Fine desert dust must stay out of a rover hull whose lid is held by only two knobs and two M5 screws, and this part seals the joint all round. The hull's rim is 300 × 870 mm outside and becomes flat 3.2 mm in from its edge; the flat is usable up to 15 mm from the edge at the sides, where the feet of lid supports begin, and up to 18 mm at the ends. A flat frame in the lid comes down to 4.1 mm above the rim; the lid is opened often, in sun and light frost, and four seals are needed a year.

Four fixings on a plastic lid cannot press hard, so the seal has to be soft. I take polyurethane foam 6 mm thick, which the lid squeezes to 4.1, about a third. At roughly 3.5 kPa over 25,000 mm² that is 87 N, or 22 N for each fixing. Solid rubber would bow the lid between them.

The strip is 11 mm wide. It starts where the rim's flat begins and ends 0.8 mm short of the lid supports' feet, so it uses nearly all the width there is.

I cut it on the laser as one closed ring, 293.6 × 863.6 mm outside. A strip from the roll would be cheaper in foam but leaves a joint for dust to find. The corners are rounded, 15 mm outside and 4 inside, which keeps the width even round the bend.

CAD program (build123d, mm):

```python
"""Lid gasket. A dust seal on the flat of the rim."""

from build123d import *

BODY_W = 300
BODY_L = 870
SKIN = 1.2
BEND_R = 2
LID_R = 4
GASKET_W = 11
GASKET_T = 6
CUT = Mode.SUBTRACT


def border(inset):
    """A line round the hull's rim, from where its flat begins."""
    return BODY_W - 2 * (SKIN + BEND_R + inset), BODY_L - 2 * (SKIN + BEND_R + inset)


with BuildPart() as gasket:
    with BuildSketch():
        RectangleRounded(*border(0), LID_R + GASKET_W)
        RectangleRounded(*border(GASKET_W), LID_R, mode=CUT)
    extrude(amount=GASKET_T)

result = gasket.part
```
